Design the arm that reaches from the back of an exoskeleton's belt to the wearer's hip and holds one leg there.

Take the middle of the waist as datum: x to the side, y to the back, z up from the belt's mid-height. The belt is 75 high. Its outer face runs flat at y = 113.5, turns a corner of 88.4 radius, and runs forward at x = 168.4. The arm lies on that face, inside cloth loops, and nothing may stick into the belt.

At the back, a plate on the arm's outer face has M5 threads every 10 mm from x = 20 to 90, at z = ±12. At the side, the hip's upright lies on the outer face with two M5 screws at z = ±15. It must fit at y = -10, 0 and 10.

The leg can load the arm with 26 N m about the x or the y axis. Quantity: 400 a year, for left and right sides.

A strip that follows the belt does the whole job: 7075-T6, 5 thick and 44 high, laser-cut and rolled once through 90°. The bend's middle radius is 90.9, about 18 times the thickness, which suits this hard alloy.

Two pairs of countersunk M5 holes, at x = 40 and 60, sink their heads flush towards the belt. Moving the strip along the plate's threads sets the hip width. At the side, six M5 threads give the three fore-and-aft settings. They are cut through the 5 mm, so screws of the right length end flush with the inner face.

Torsion is the severe case. Counting only the 21.6 mm of height left beside two countersinks, 26,000 / (0.285 × 21.6 × 5²) = 169 MPa in shear, which 7075 bears.

All holes are symmetrical about mid-height. Turned over, the same piece fits the other hip, so one cutting file and one bend serve all 400. The ends have 6 mm corners for threading through the loops.

The model, in CadQuery:

```python
"""Band arm."""

import cadquery as cq

HIP_X = 188
CLEARANCE = {2: 2.4, 3: 3.4, 4: 4.5, 5: 5.5}
SUNK_HEAD = 2.24  # ISO 10642: head over thread diameter
STEP = 10  # of all the length settings
LINK_T = 18
HIP_GAP = 0.6
UPRIGHT_T = 5
UPRIGHT_TOP = 131
UPRIGHT_HOLES = [UPRIGHT_TOP - 10.5 - k * STEP for k in range(8)]  # they bring the hip's axis to the wearer's, wherever the belt sits
STRAP_W = 75
BELT_T, BELT_TOP = 3, 143
BELT_Z = BELT_TOP - STRAP_W / 2
BAND_H = 44
BAND_R = 6
ARM_T, ARM_START, ARM_NOSE = 5, 30, 23
ARM_SCREWS = [(x, z) for x in (40, 60) for z in (-12, 12)]
SIDE_SCREW_ZS, SIDE_SETTINGS = (UPRIGHT_HOLES[0], UPRIGHT_HOLES[3]), (-STEP, 0, STEP)  # an upright also goes ahead and back
BELT_X = HIP_X - LINK_T / 2 - HIP_GAP - UPRIGHT_T - ARM_T - BELT_T / 2  # of the belt's middle layer
BACK_Y = 112
BACK_HALF = 80

BACK_R = BELT_X - BACK_HALF
BEND_Y = BACK_Y - BACK_R  # where the bend meets the side
INNER_X, INNER_Y = BELT_X + BELT_T / 2, BACK_Y + BELT_T / 2
OUTER_X, OUTER_Y = INNER_X + ARM_T, INNER_Y + ARM_T
ARM_TAPPED = [(y, z - BELT_Z) for y in SIDE_SETTINGS for z in SIDE_SCREW_ZS]

# A bent strip that stands along z, with the corners of its two ends rounded
arm = (
    cq.Workplane("XY")
    .moveTo(ARM_START, OUTER_Y)
    .lineTo(BACK_HALF, OUTER_Y)
    .tangentArcPoint((OUTER_X, BEND_Y), relative=False)
    .lineTo(OUTER_X, -ARM_NOSE)
    .lineTo(INNER_X, -ARM_NOSE)
    .lineTo(INNER_X, BEND_Y)
    .tangentArcPoint((BACK_HALF, INNER_Y), relative=False)
    .lineTo(ARM_START, INNER_Y)
    .close()
    .extrude(BAND_H / 2, both=True)
)
arm = arm.faces("<X").edges("|Y").fillet(BAND_R)
arm = arm.faces("<Y").edges("|X").fillet(BAND_R)

# Sunk screws from the inside of the back, tapped holes in the side
arm = (
    arm.copyWorkplane(cq.Workplane("XZ", origin=(0, INNER_Y, 0)))
    .pushPoints(ARM_SCREWS)
    .cskHole(CLEARANCE[5], 5 * SUNK_HEAD, 90)
    .copyWorkplane(cq.Workplane("YZ", origin=(OUTER_X, 0, 0)))
    .pushPoints(ARM_TAPPED)
    .hole(5, ARM_T)
)

result = arm
```
